Each blade disc of a robotic mower is plastic and has to be driven by a steel motor shaft without wearing loose. Taking the disc's upper face as zero, the shaft comes from above: it is 10 mm thick down to a shoulder at 8 mm, then 8 mm with one flat, 7 mm across, and it ends at 0.2 mm. An M4 screw and a 12 mm washer go into its end from below, through a 12.8 mm hole in the middle of the disc. The disc has three 4.3 mm holes on a 22 mm circle, and a ring wall leaves a space 54 mm across round the hub. Torque peaks at 0.17 Nm at 2,500 rpm, in both directions, with jolts from stones. The disc should come off without disturbing the hub. Plan for 80,000 pieces a year, used in wet grass.

A small flat on the shaft would soon chew out a plastic bore. So the flat drives steel, and the steel drives the plastic over a much larger shape: a hexagon 28 mm across its flats, which sits in a matching socket of the disc.

It is 8 mm high, the distance from disc to shoulder. The end screw pulls it against that shoulder, so it runs true. The bore is 8.06 mm with its flat at 7.06 mm, which slides on by hand.

At this volume I press and sinter it: hexagon and flatted bore come straight from the die. Threads can't be pressed, so the three M4 holes are drilled and tapped afterwards. They point at corners of the hexagon, which leaves about 2.5 mm of metal beside them. The disc's screws go in from below, and the hub stays on the shaft when they come out. Zinc plating protects it, once the pores of the sintered steel are sealed with resin; open pores would hold plating liquid and rust the hub from within.

The model, in OpenSCAD:

```openscad
/* Disc hub. */

$fn = 96;

HUB_AF = 28;
DISC_HUB_H = 8;
DISC_SCREW_R = 11;

height = DISC_HUB_H;
shaft = 8;
screw_d = 4;

// A hexagon with round corners, one of them on +x.
module hexagon(flats, corner = 1) {
    offset(r = corner)
        circle(r = (flats / 2 - corner) / cos(30), $fn = 6);
}

// A shaft's section with one flat.
module flatted(d, across) {
    intersection() {
        circle(d = d);
        translate([-d / 2 - 1, -d / 2 - 1])
            square([across + 1, d + 2]);
    }
}

module hub_bore(shaft) {
    flatted(shaft + 0.06, shaft - 0.94);
}

module disc_holes(d) {
    for (k = [0 : 2])
        rotate(120 * k)
            translate([DISC_SCREW_R, 0])
                circle(d = d);
}

linear_extrude(height = height)
    difference() {
        hexagon(HUB_AF);
        hub_bore(shaft);
        disc_holes(screw_d);
    }
```
